As a model turtle nods, a short link between its body and its neck makes the head turn as well, by about 16 degrees. It joins two upright screws whose 2 mm shoulders are 2 mm long under 3.5 mm heads, 28.3 mm apart, and the neck's screw tilts up to about 8 degrees fore and aft while the body's stays still. Only the friction of the neck loads it, at 17 strokes a minute in dry rooms; 300 a year.

With only friction to overcome, a bent wire is enough, and it replaces a rod with two ball joints. The wire is 1 mm stainless 304, which bends to a tight eye and does not rust.

Each end curls through 280 degrees to an eye of 2.2 mm bore. The gap left in the curl is narrower than the 2 mm shoulder, so the link cannot slip off sideways. Both eyes lie in one plane and on the same side of the straight part, which makes a simple bending job.

The eyes must also tilt. A 1 mm wire on a 2 mm shoulder has 1 mm of free height, and across the eye's mean diameter of 3.2 mm that allows about 18 degrees, more than the neck's 8. The spacing of 28.3 mm sets the direction the head faces, so it is the dimension to check.

The part in OpenSCAD (millimetres):

```openscad
// Neck link.

$fn = 96;

EYE_WIRE_D = 1;  // the neck link
EYE_BORE = 2.2;
EYE_TURN = 280;
NOD = [-17.5, -0.5];
TURN_Y = -10;
NECK_Z = 11;
STEER_X = -15;
STEER_Z = 7;
STEER_POST_Y = 0;
NOD_ANGLE = 2.4;
TURN_ANGLE = 6;
eps = 0.01;

function rot_x(v, a) = [v.x, v.y * cos(a) - v.z * sin(a), v.y * sin(a) + v.z * cos(a)];
function rot_z(v, a) = [v.x * cos(a) - v.y * sin(a), v.x * sin(a) + v.y * cos(a), v.z];

// From the neck's frame to the body's.
function on_neck(v) =
    [0, NOD[0], NOD[1]] + rot_x([0, TURN_Y, NECK_Z] + rot_z(v, TURN_ANGLE), -NOD_ANGLE);

EYE_R = (EYE_BORE + EYE_WIRE_D) / 2;
STEER_ENDS = [
    [STEER_X, STEER_POST_Y, NOD[1] + NECK_Z + STEER_Z],
    on_neck([STEER_X, 0, STEER_Z])
];
STEER_L = norm(STEER_ENDS[1] - STEER_ENDS[0]);

// An eye that curls down from the foot of the straight wire, round the origin.
module eye() {
    rotate([90, 0, 0])
        rotate(180)
            rotate_extrude(angle = EYE_TURN)
                translate([EYE_R, 0])
                    circle(d = EYE_WIRE_D);
}

module neck_link() {
    eye();
    translate([-EYE_R, 0, -eps])
        cylinder(d = EYE_WIRE_D, h = STEER_L + 2 * eps);
    translate([0, 0, STEER_L])
        mirror([0, 0, 1])
            eye();
}

neck_link();
```
